Within 94 x 34 mm, this hood covers a power module's earthed copper base, 31.6 x 91.6 x 3 mm; the datum is the middle of the base's underside. Collars 9.7 mm across, under 11 mm flanges, stand 1.15 mm above the base at y = ±40 and take M6 screws with 12 mm washers. Upright copper strips, 13 x 1 mm, pass through at (0, ±29) and (−6, 0), their 20 mm shoulders ending at z = 21.5. They are then folded inward over M5 nuts at y = 0 and ±23, to z = 30.5. Bars push or pull with 100 N; screws bring 5 N m and reach 9 mm down. Tabs, 2.8 x 0.5 mm, emerge at x = ±8.7 and ±13.3, y = −40, reaching z = 29.5 with 6 mm free. Gel is poured in once the hood is on, before the nuts are laid in and the strips folded. Terminals need 18 mm between them over the surface. V-0; 200,000 yearly.

Glass-filled V-0 PBT is moulded as one hood. Every wall, pocket and slot draws along z, so the tool needs no slides; outer walls and pockets have 0.5 to 1° of draft.

The hood stands on the base through two recess floors 1 mm thick, which stay 0.15 mm under the flanges. Elsewhere a 0.3 mm gap round the rim takes sealant.

Hexagonal pockets, 8.2 mm across flats, stop the nuts turning. Their walls are ribbed and 1.9 mm thick, 1.3 mm beside the slot. Wells below give the screws 11 mm. Ports of 3 mm in their floors admit the gel.

Each strip's slot starts in a funnel with 0.8 mm of play. Its sleeve rests on the shoulders, and a ridge 0.5 mm high supports the folded pad, so the hood takes the bar's force.

Grooves 6 mm deep lengthen the surface path between terminals to about 20 mm. The shoulders at z = 22 leave 7.5 mm of tab free. Tab slots at both ends let the unused four vent the filling.

The model, in CadQuery:

```python
"""Case."""

from math import atan, cos, degrees, radians, tan
import cadquery as cq

WIDTH, LENGTH = 34, 94
FIXING_PITCH = 80
TERMINAL_PITCH = 23
TAB_W, TAB_T = 2.8, 0.5
BASE_W, BASE_L, BASE_T, BASE_R = 31.6, 91.6, 3, 1.5
DRAFT, EDGE_R = 1, 0.9
RIM_Z, FLOOR_Z, SHOULDER_Z, GROOVE_Z, TOP_Z = 1.8, 4, 22, 23, 29
BODY_L, RECESS_W, GROOVE_W = 68, 13.2, 5.2
WALL, SIDE_WALL, RECESS_WALL, INSIDE_R = 1.5, 2, 1, 0.4
GLUE_GAP, COLLAR_PLAY = 0.3, 0.2
SLOT_PLAY, SLOT_END_PLAY, TAB_PLAY = 0.1, 0.3, 0.15
SLOT_MOUTH, FUNNEL_H = 0.8, 2  # lead-in at the inner end of a terminal's slot
TAB_MOUTH = 0.45  # play at the inner end of a tab's slot, its lead-in
POCKET_AF, POCKET_DEPTH, POCKET_R, BORE_DRAFT = 8.2, 4.8, 0.3, 0.5
BOSS_WALL, SLEEVE_L, SLEEVE_W, RIB = 1.9, 16.6, 4.1, 1.1
BOSS_Z = GROOVE_Z - WALL
FULCRUM_W = 2.4  # ridge under the root of each pad
WELL_D, WELL_Z = 5.6, 19.5  # its floor is 11 under the pad's face: a screw may reach 6 to 10
PORT_D = 3  # in each well's floor, for the gel's nozzle and level probe
COLLAR_D = 9.7
STRIP_T = 1
BEND = 1.2  # inside radius of all bent strip, in thicknesses: the bends lie along the rolling direction
PAD = 13
PAD_Z = 30.5
LEG, FOLD_R = (PAD - STRIP_T) / 2, BEND * STRIP_T
FOLD_Z = PAD_Z - STRIP_T - FOLD_R
STOP_W = 20
PAIR_X = 11
TAB_PITCH = 4.6
TAB_Y = -40
FIXINGS = [(0, side * FIXING_PITCH / 2) for side in (-1, 1)]
TERMINALS = [cq.Location((0, TERMINAL_PITCH * (1 - k), 0), (0, 0, 90 * k)) for k in range(3)]  # 1 output, 2 minus, 3 plus


def level(z):
    """A horizontal workplane at height z."""
    return cq.Workplane("XY", origin=(0, 0, z))


def at_terminals(part):
    """A copy of the part at each terminal."""
    return cq.Workplane("XY").newObject([part.val().moved(place) for place in TERMINALS])


def rounded_rectangle(length, width, radius):
    return cq.Sketch().rect(length, width).vertices().fillet(radius)


def hexagon(across_flats):
    """A hexagon with a corner on the x axis."""
    return cq.Sketch().regularPolygon(across_flats / 2 / cos(radians(30)), 6, angle=30)


def stepped_body(z, wall=0, side_wall=0, recess_wall=0):
    """Body, three terminal blocks and four shoulders, rising from z; with walls, the room inside them."""
    width, middle = WIDTH - 2 * side_wall, TERMINAL_PITCH - GROOVE_W
    end = (BODY_L - middle) / 2 - GROOVE_W
    shoulder = (width - RECESS_W) / 2 - recess_wall
    end_y, shoulder_x = (BODY_L - end) / 2, (width - shoulder) / 2
    body = level(z).rect(width, BODY_L - 2 * wall).extrude(GROOVE_Z - wall - z, taper=DRAFT)
    blocks = (
        level(z)
        .rect(width, middle - 2 * wall)
        .pushPoints([(0, -end_y), (0, end_y)])
        .rect(width, end - 2 * wall)
        .extrude(TOP_Z - wall - z, taper=DRAFT)
    )
    shoulders = (
        level(z)
        .pushPoints([(-shoulder_x, 0), (shoulder_x, 0)])
        .rect(shoulder, LENGTH - 2 * side_wall)
        .extrude(SHOULDER_Z - wall - z, taper=DRAFT)
    )
    return body.union(blocks).union(shoulders)


def corners(body, hollow):
    """The sharp edges of a body above its underside, hollow or outward ones."""
    solid = body.solids().val()

    def wanted(edge):
        middle = edge.positionAt(0.5)
        a, b = (face.normalAt(middle) for face in edge.ancestors(solid, "Face").Faces())
        if a.getAngle(b) <= radians(45):
            return False
        # Out of one face and behind the other there is material only at a hollow edge
        return solid.isInside(middle + (a - b) * 0.01) == hollow

    return body.edges("not <Z").filter(wanted)


def fold_room():
    """The top of a terminal's slot, whose inner wall turns into the fulcrum at the radius of the fold."""
    inner, outer, crest = LEG - STRIP_T / 2 - SLOT_PLAY, LEG + STRIP_T / 2 + SLOT_PLAY, PAD_Z - STRIP_T
    return (
        cq.Workplane("YZ")
        .moveTo(0, crest)
        .lineTo(inner - FOLD_R, crest)
        .tangentArcPoint((inner, FOLD_Z), relative=False)
        .lineTo(outer, FOLD_Z)
        .lineTo(outer, PAD_Z)
        .lineTo(0, PAD_Z)
        .close()
        .extrude(PAD / 2 + SLOT_END_PLAY, both=True)
    )


def case_outside():
    outside = level(RIM_Z).rect(WIDTH, LENGTH).extrude(FLOOR_Z - RIM_Z, taper=DRAFT).union(stepped_body(RIM_Z))
    outside = corners(outside, hollow=True).fillet(INSIDE_R)
    outside = corners(outside, hollow=False).fillet(EDGE_R)
    # Fulcrums: each pad is folded over its ridge and rests on it, with room beyond to bend it past square
    fulcrum = (
        level(TOP_Z)
        .center(0, LEG - STRIP_T / 2 - FULCRUM_W / 2)
        .rect(PAD, FULCRUM_W)
        .extrude(PAD_Z - STRIP_T - TOP_Z, taper=DRAFT)
    )
    outside = outside.union(at_terminals(fulcrum)).cut(at_terminals(fold_room()))
    # Nut pockets, and wells for the screws' tips
    pocket = (
        level(PAD_Z - STRIP_T)
        .placeSketch(hexagon(POCKET_AF).vertices().fillet(POCKET_R))
        .extrude(TOP_Z - POCKET_DEPTH - PAD_Z + STRIP_T, taper=BORE_DRAFT)
    )
    well = level(TOP_Z - POCKET_DEPTH).circle(WELL_D / 2).extrude(WELL_Z - TOP_Z + POCKET_DEPTH, taper=DRAFT)
    return outside.cut(at_terminals(pocket)).cut(at_terminals(well))


def hanging(outline, y=0):
    """A drafted block of the given outline, from the roof down to the bosses' ends."""
    return (
        level(TOP_Z - WALL)
        .center(0, y)
        .placeSketch(outline)
        .extrude(BOSS_Z - TOP_Z + WALL, taper=BORE_DRAFT)
    )


def case_room():
    room = stepped_body(BASE_T, WALL, SIDE_WALL, RECESS_WALL)
    room = corners(room, hollow=False).fillet(INSIDE_R)
    # Bosses round the pockets and wells, sleeves round the slots, and ribs that tie both to the walls
    boss = (
        hanging(hexagon(POCKET_AF + 2 * BOSS_WALL))
        .union(hanging(cq.Sketch().rect(WIDTH, RIB)))
        .union(hanging(cq.Sketch().rect(RIB, WIDTH)))
        .union(hanging(rounded_rectangle(SLEEVE_L, SLEEVE_W, INSIDE_R), LEG))
        .union(hanging(rounded_rectangle(STOP_W + 2 * SLOT_END_PLAY, 2 * STRIP_T, INSIDE_R), LEG))
    )
    well = level(TOP_Z - WALL).circle(WELL_D / 2 + WALL).extrude(WELL_Z - TOP_Z, taper=DRAFT)
    return room.cut(at_terminals(boss)).cut(at_terminals(well))


def rebate():
    """Room for the baseplate and the sealant; the case stands on the recesses' floors, which leaves the bead its gap."""
    room = (
        level(RIM_Z)
        .placeSketch(rounded_rectangle(BASE_W + 2 * GLUE_GAP, BASE_L + 2 * GLUE_GAP, BASE_R))
        .extrude(BASE_T + GLUE_GAP - RIM_Z, taper=DRAFT)
    )
    recesses = (
        level(BASE_T)
        .pushPoints([(0, -LENGTH / 2), (0, LENGTH / 2)])
        .rect(RECESS_W + 2 * GLUE_GAP, LENGTH - BODY_L + 2 * GLUE_GAP)
        .extrude(GLUE_GAP)
    )
    return room.cut(recesses)


def terminal_slot():
    """A close guide for the leg, with a funnel below that finds the upright pad."""
    length, width = PAD + 2 * SLOT_END_PLAY, STRIP_T + 2 * SLOT_PLAY
    flare = 2 * (FOLD_Z - BOSS_Z) * tan(radians(BORE_DRAFT))
    guide = level(BOSS_Z).rect(length + flare, width + flare).extrude(FOLD_Z - BOSS_Z, taper=BORE_DRAFT)
    funnel = (
        level(BOSS_Z)
        .rect(length + 2 * (SLOT_MOUTH - SLOT_PLAY), STRIP_T + 2 * SLOT_MOUTH)
        .workplane(offset=FUNNEL_H)
        .rect(length, width)
        .loft()
    )
    return guide.union(funnel)


slot = terminal_slot().translate((0, LEG, 0))
collars = level(BASE_T).pushPoints(FIXINGS).circle(COLLAR_D / 2 + COLLAR_PLAY).extrude(FLOOR_Z - BASE_T)
port = level(WELL_Z).circle(PORT_D / 2).extrude(-WALL)
# Slots for the tabs, funnelled from inside; the four empty ones vent the air above the gel
depth = WALL + INSIDE_R
tab_slots = (
    level(SHOULDER_Z - depth)
    .pushPoints(
        [
            (pair * PAIR_X + side * TAB_PITCH / 2, end * TAB_Y)
            for pair in (-1, 1)
            for side in (-1, 1)
            for end in (-1, 1)
        ]
    )
    .rect(TAB_T + 2 * TAB_MOUTH, TAB_W + 2 * TAB_MOUTH)
    .extrude(depth + WALL / 2, taper=degrees(atan((TAB_MOUTH - TAB_PLAY) / depth)))
)

case = (
    case_outside()
    .cut(case_room())
    .cut(rebate())
    .cut(collars)
    .cut(at_terminals(port))
    .cut(at_terminals(slot))
    .cut(tab_slots)
)

result = case
```
